Design the right-hand side frame of a 13 kg underwater vehicle. It is skid, bumper and side wall in one. Datum: y aft, z up from the ground; the inner face is one plane.

- Base plate edge: M5 threads at z = 12 mm, y = -108, -43, 22 and 87.
- Float: M5 threads at z = 250, y = -77 and 167. It reaches from y = -164 to 255 and up to z = 276, and its edges need cover.
- A camera dome comes forward to y = -196 at z = 124. The frame must meet obstacles first.
- A screwdriver must pass through at y = -97, at z = 40 to 46 and z = 202 to 208.
- Side currents should find it mostly open.
- Loads: a landing on this side alone at 3 g, 380 N; 500 N fore and aft if it is caught, taken by the two float screws.
- Sea water, sunlight, rough concrete. Yearly need: 60.

A loop covers the float and the dome and leaves the side open. I rout it from 10 mm UV-stabilised HDPE sheet, which slides over concrete, doesn't corrode and needs no tool. Plain HDPE would turn brittle in the sun.

The bow is a half circle of 138.5 mm radius, so it rides over obstacles. At the dome's height it stands almost 19 mm ahead of it. Bow and skid are 28 mm wide, the stern leg about 27 mm. The top bar is 44 to 46 mm deep and runs back to y = 263, past the float's tail.

An upright of 22 mm divides the opening. Held at both ends over 203 mm, it buckles at about 4π² x 800 x 1,833 / 203² = 1.4 kN, well over the landing load. The front window leaves both screwdriver paths free.

Six holes of 5.5 mm are countersunk from outside, so that no head catches. When the frame is caught, each float screw presses on the plate with 250 / (5 x 6.95) = 7.2 MPa, as the countersink takes 3.05 of the 10 mm. HDPE yields at about 25 MPa. The outer edges are rounded to 2 mm.

CAD program (FreeCAD, mm):

```python
"""Starboard frame, drawn as its port twin and then mirrored.

x here is the brief's y (aft) and y is its z (up). The inner face lies at z = 0, the outer face at z = -10.
"""

import FreeCAD as App
import Part
from FreeCAD import Vector
from math import sin, sqrt, tan

CLEAR = {2: 2.2, 3: 3.4, 4: 4.5, 5: 5.5, 6: 6.6}  # clearance holes
SUNK = 0.2  # countersunk heads lie this far under the face
Z = Vector(0, 0, 1)


def countersunk(at, along, m, deep):
    d, sink = CLEAR[m], round(2.24 * m + 2 * SUNK, 2)
    head = Part.makeCone(sink / 2, d / 2, (sink - d) / 2, Vector(*at), along)
    return head.fuse(Part.makeCylinder(d / 2, deep, Vector(*at), along))


FRAME_T = 10
FRAME_H = 277
FRAME_EDGE = 2
BOW_Y, BOW_R, BAND = -77, FRAME_H / 2, 28
WINDOW_TOP, STRUT = 231, (-57, -35)
# corners: y, z, radius
FRAME_STERN = [(BOW_Y, 0, 0), (123, 0, 3), (102, 36, 20), (157, 233, 60), (263, 233, 26), (263, FRAME_H, 16), (BOW_Y, FRAME_H, 0)]
REAR_WINDOW = [(STRUT[1], BAND, 12), (73, BAND, 14), (128, WINDOW_TOP, 8), (STRUT[1], WINDOW_TOP, 12)]
SKID_SCREWS = [(87 - 65 * k, 12) for k in range(4)]  # y, z
FLOAT_SCREWS = [(167, 250), (-77, 250)]
FRAME_HOLES = [countersunk((y, z, FRAME_T), -Z, 5, FRAME_T + 1) for y, z in SKID_SCREWS + FLOAT_SCREWS]


def outline(corners, bow=()):
    """A closed face through the corners, with their rounds. Bow curves replace the side from the last corner to the first."""
    points = [Vector(y, z, 0) for y, z, radius in corners]
    ends = []
    for k, (point, corner) in enumerate(zip(points, corners)):
        radius = corner[2]
        if not radius:
            ends.append((point, None, point))
            continue
        back = (points[k - 1] - point).normalize()
        ahead = (points[(k + 1) % len(points)] - point).normalize()
        half = back.getAngle(ahead) / 2
        run = radius / tan(half)
        middle = point + (back + ahead).normalize() * (radius / sin(half) - radius)
        ends.append((point + back * run, middle, point + ahead * run))
    curves = list(bow)
    for k, (start, middle, end) in enumerate(ends):
        if k > 0 or not bow:
            curves.append(Part.LineSegment(ends[k - 1][2], start))
        if middle is not None:
            curves.append(Part.Arc(start, middle, end))
    return Part.Face(Part.Wire([c.toShape() for c in curves]))


def make_bow_window():
    centre, reach, radius = Vector(BOW_Y, BOW_R, 0), BOW_R - BAND, 16
    # the upper front corner is rounded between the top side and the bow arc
    z = WINDOW_TOP - radius
    y = BOW_Y - sqrt((reach - radius) ** 2 - (z - BOW_R) ** 2)
    corner = Vector(y, z, 0)
    out = (corner - centre).normalize()
    top = Vector(y, WINDOW_TOP, 0)
    middle = corner + (out + Vector(0, 1, 0)).normalize() * radius
    touch = centre + out * reach
    bow = [
        Part.Arc(top, middle, touch),
        Part.Arc(touch, Vector(BOW_Y - reach, BOW_R, 0), Vector(BOW_Y, BAND, 0)),
    ]
    return outline([(BOW_Y, BAND, 0), (STRUT[0], BAND, 16), (STRUT[0], WINDOW_TOP, 8), (y, WINDOW_TOP, 0)], bow)


def make_port_frame():
    bow = Part.Arc(Vector(BOW_Y, FRAME_H, 0), Vector(BOW_Y - BOW_R, BOW_R, 0), Vector(BOW_Y, 0, 0))
    frame = outline(FRAME_STERN, [bow]).extrude(Z * FRAME_T)
    for window in (outline(REAR_WINDOW), make_bow_window()):
        frame = frame.cut(window.extrude(Z * FRAME_T))
    rim = [e for e in frame.Edges if all(abs(v.Z - FRAME_T) < 1e-6 for v in e.Vertexes)]
    frame = frame.makeFillet(FRAME_EDGE, rim)
    return frame.cut(FRAME_HOLES)


result = make_port_frame().mirror(Vector(0, 0, 0), Z)
Part.show(result)
```
